- Ends the travel of a servo's output gear before its angle sensor is overrun.
- Datum: the gear's top face. The pin stands upright, 5.5 mm from the gear's axis.
- Gear: aluminium, with a blind hole 2.00 mm across and 2.2 deep.
- Lid: two plastic ledges, undersides at 0.4 mm, each with a hollow of 2.07 mm diameter to receive the pin. The hollow's roof is at 2.7 mm.
- 0.85 N m at the gear, so 155 N sideways on the pin, repeated whenever the controller fails.
- It must not work loose, since the gears run beside it in grease.
- Yearly need: 30,000.

155 N on a short stub is mostly a bending load. The pin is 4.4 mm long, so with 2.2 mm in the hole it stands 2.2 mm out and stays 0.5 mm short of the hollow's roof. If it crept upward it would meet the lid long before leaving its hole.

Its straight flank meets the ledge from 0.4 to 1.6 mm above the gear. The bending moment at the face is 155 N x 1.0 mm, and a 2.02 mm pin then sees about 190 MPa, which is low for hardened 100Cr6. The blow of a fast run into the ledge comes on top and must be tested.

The diameter is ground 0.02 mm over the hole for a press fit. Both ends taper over 0.6 mm to 1.62 mm, so the pin starts straight in the soft aluminium and can go in either way up. It is cropped from wire, hardened and ground.

The model, in build123d:

```python
"""Stop pin, upright on z = 0, its lower end; the gear's top face lies at z = 2.2."""

from build123d import *

PRESS = 0.02
PIN_POINT = 0.2
STOP_PIN_D = 2 + PRESS
STOP_PIN_L = 4.4
STOP_PIN_LEAD = 0.6


def section(points):
    """Half the section of a round piece, as (diameter, z)."""
    with BuildSketch(Plane.XZ) as half:
        with BuildLine():
            Polyline(*((d / 2, z) for d, z in points), close=True)
        make_face()
    return half.sketch


diameter = STOP_PIN_D
length = STOP_PIN_L
lead = STOP_PIN_LEAD

tip = diameter - 2 * PIN_POINT
with BuildPart() as part:
    revolve(section([(0, 0), (tip, 0), (diameter, lead), (diameter, length - lead), (tip, length), (0, length)]), Axis.Z)

result = part.part
```
